Four plungers in a syringe pump are guided by miniature ball rails 9 mm wide and 95 long, 63 mm apart, each with five M3 holes at 20 mm, the first 7.5 from its end; the hardest-worked rail takes 9 N m that tries to tip its block forward or back. What carries them is fixed to the flat rear faces of two 8 mm bars with M3 threads: from the first rail's centre and the lower bar's underside, these lie at x = 31.5, 94.5 and 157.5, z = 4 and 69. The upper bar has a notch 26 wide and 21.5 deep in its rear face at each rail, where rail and block pass it. Each 39.9 mm block is centred at z = 41 when home and rises 38, and four thin sensor leads must pass to the rear, 18 mm to the right of each rail.

Rails need one flat, stiff seat, so all four share a plate of 6 mm aluminium, 239 × 104 mm, milled on the table. Screwed to both bars, it also ties them together at the rear.

The blocks sweep from z = 21 to 99. The rails therefore start at z = 9 and end level with the plate's top at 104, which keeps each block fully on its rail.

Each rail is held by three of its five holes, at z = 16.5, 76.5 and 96.5. The block covers the other two when home, so these three can be tightened with the block in place. Their threads are tapped in a jig.

Six countersunk screws enter from behind and leave the rear face clear. Four 10 mm holes at z = 32.5 let the sensor leads through and have room for a bushing, so no lead lies on a metal edge.

CAD program (CadQuery, mm):

```python
"""Rail plate. Carries the four ball guides, and ties the two bars together at the rear.
The first rail's centre lies at x = 36, the bars' rear faces at y = 77 and the lower bar's underside at z = 0."""

import cadquery as cq

CLEAR = {3: 3.4, 4: 4.5, 5: 5.5, 6: 6.6}  # ISO 273 medium
SUNK_HEAD = 2.24  # ISO 10642, times the thread
MODULE_FLOOR = 421
SYRINGE_X = [36 + 63 * k for k in range(4)]
HOME_AT = (18, 45)
LEAD_HOLE = 10
RAIL_L = 95
RAIL_PITCH = 20
RAIL_Y = 77
RAIL_Z = 430
RAIL_PLATE_T = 6
RAIL_HOLES = [RAIL_L / 2 + k * RAIL_PITCH for k in range(-2, 3)]
RAIL_SCREWS = RAIL_HOLES[:1] + RAIL_HOLES[3:]  # those that the block leaves open at home
BAR_LEFT, BAR_RIGHT, BAR_T, BRIDGE_Z = 11, 250, 8, 486
BAR_SCREWS = [(a + b) / 2 for a, b in zip(SYRINGE_X, SYRINGE_X[1:])]
MODULE_BOARD = (135, 492.5)
HOME_SOCKETS = [(-54 + 13 * k, 39) for k in range(4)]

HOME_LEAD_Z = MODULE_BOARD[1] - HOME_SOCKETS[0][1]

rear, rail = RAIL_Y + RAIL_PLATE_T, RAIL_Z - MODULE_FLOOR
rear_face = cq.Workplane("ZX", origin=(0, rear, 0))  # its points are (z, x)

result = (
    cq.Workplane("XY", origin=(BAR_LEFT, RAIL_Y, 0))
    .box(BAR_RIGHT - BAR_LEFT, RAIL_PLATE_T, rail + RAIL_L, centered=False)
    .edges("|Y")
    .edges(">Z")
    .fillet(3)
    .copyWorkplane(rear_face)
    .pushPoints([(z + BAR_T / 2, x) for x in BAR_SCREWS for z in (0, BRIDGE_Z - MODULE_FLOOR)])
    .cskHole(CLEAR[3], SUNK_HEAD * 3, 90)
    .copyWorkplane(rear_face)
    .pushPoints([(rail + z, x) for x in SYRINGE_X for z in RAIL_SCREWS])
    .hole(3)
    .copyWorkplane(rear_face)
    .pushPoints([(HOME_LEAD_Z - MODULE_FLOOR, x + HOME_AT[0]) for x in SYRINGE_X])
    .hole(LEAD_HOLE)  # for the sensors' leads
)
```
